Where a 6 mm shelf meets an upright back plate 50 mm tall, both of 6061 aluminium, the corner must be stiffened against a tipping moment of 21 N m from a guide rail under the shelf. This piece lies with its side against either end of the back plate, where a bevelled edge 6.9 mm wide runs forward and 30° outward; a third web stands between the two. From the middle of that edge, the shelf runs out 32 mm in the piece's direction. Eight are needed a year, for an indoor wearable machine.

A triangular web turns the corner's bending into push and pull along the two plates. It is laser cut from 5 mm 6061, which welds to its neighbours. Its side laps the front half of the 6.9 mm bevel, and the rear half is left for a weld fillet.

The web is 46 mm tall and 30 mm long, so it ends 4 mm below the back plate's top and 2 mm short of the shelf's edge. Stress doesn't set the thickness. If one web took the whole 21 N m, its 46 × 5 mm root would see 21,000 / 1,763 = 12 MPa.

The sloping edge leaves a 4 mm land at the top and a 1.5 mm toe at the shelf. A sharp point there would melt away under the torch. The outline has no holes and is the same from both sides, so one part serves both ends of the plate.

The part in build123d (millimetres):

```python
"""Gusset."""

from build123d import *

PITCH = {2: 0.4, 2.5: 0.45, 3: 0.5, 4: 0.7, 5: 0.8}
GUSSET_L = 30
GUSSET_H = 46
GUSSET_T = 5
GUSSET_LAND = 4
GUSSET_TOE = 1.5


def core_depth(hole):
    return hole.depth + 2.5 * PITCH[hole.d]


def cut(table):
    """Cuts a table of holes into the part that is being built."""
    up = (Align.CENTER, Align.CENTER, Align.MIN)
    for hole in table:
        with Locations(Plane(hole.at, z_dir=hole.way).location):
            Cylinder(hole.d / 2, hole.depth, align=up, mode=Mode.SUBTRACT)
            if hole.kind == "blind":
                Cylinder((hole.d - PITCH[hole.d]) / 2, core_depth(hole), align=up, mode=Mode.SUBTRACT)
            if hole.mouth:
                Cone(hole.mouth / 2, hole.d / 2, (hole.mouth - hole.d) / 2, align=up, mode=Mode.SUBTRACT)


def face_of(corners):
    """A face through corners (x, y) or (x, y, radius)."""
    with BuildSketch() as sketch:
        with BuildLine():
            Polyline([c[:2] for c in corners], close=True)
        make_face()
        for corner in corners:
            if len(corner) > 2:
                fillet(sketch.vertices().sort_by_distance((*corner[:2], 0))[0], corner[2])
    face = sketch.face()
    return face if face.normal_at().Z > 0 else -face


table = ()

with BuildPart() as gusset:
    extrude(face_of([(0, 0), (GUSSET_L, 0), (GUSSET_L, GUSSET_TOE), (GUSSET_LAND, GUSSET_H), (0, GUSSET_H)]), GUSSET_T / 2, both=True)
    cut(table)

result = gusset.part
```
